The rear cross member of an underwater vehicle's base frame ties two side rails and two keel beams together. Measured from the vehicle's centreline, the rails' inner faces are at ±674.6 mm. The keel beams, 50.8 mm wide, butt against its fore face at ±370 mm. Rails and keel beams are 6061 aluminium, 101.6 mm high and level with each other, and deck plates notched for a 50.8 mm wide member rest on top. In a 2 g landing each keel beam brings 5 kN down on it. It works in sea water to 800 m, and 12 are needed a year.

The neighbours are 6061, so the beam is too, and it welds to them without a joint of unlike metals. It is box tube, 50.8 × 101.6 mm with 9.53 mm walls, sawn square to 1,349.2 mm so that it just fills the space between the rails.

Each keel beam's 5 kN acts 305 mm from a rail, which makes 1.5 kN·m. Over a section modulus of 58 cm³ that is 26 MPa, against 110 MPa for welded 6061.

Welding closes both ends. If the tube stayed full of air, 8.1 MPa of sea would bend its 82.5 mm wide inner walls to ½ × 8.1 × (82.5/9.53)² = 300 MPa. So a 12 mm hole goes through both side walls 70 mm from each end. The beam floods on the way down and drains to half its height on deck. The holes lie outboard of the keel joints, at half height, where bending stress is least.

The part in OpenSCAD (millimetres):

```openscad
// Stern beam.

$fn = 96;

BEAM_W = 50.8;
RAIL_H = 101.6;
BEAM_WALL = 9.53;
RAIL_Y = 700;
RAIL_IN = RAIL_Y - BEAM_W / 2;
eps = 0.1;

length = 2 * RAIL_IN;
width = BEAM_W;
height = RAIL_H;
wall = BEAM_WALL;

// Box tube along x, about its middle.
module box_section(length, width, height, wall = BEAM_WALL) {
    rotate([90, 0, 90])
        linear_extrude(length, center = true)
            difference() {
                square([width, height], center = true);
                square([width - 2 * wall, height - 2 * wall], center = true);
            }
}

difference() {
    box_section(length, width, height, wall);
    for (s = [-1, 1])
        translate([s * (length / 2 - 70), 0, 0])
            rotate([90, 0, 0])
                cylinder(d = 12, h = width + 2 * eps, center = true);
}
```
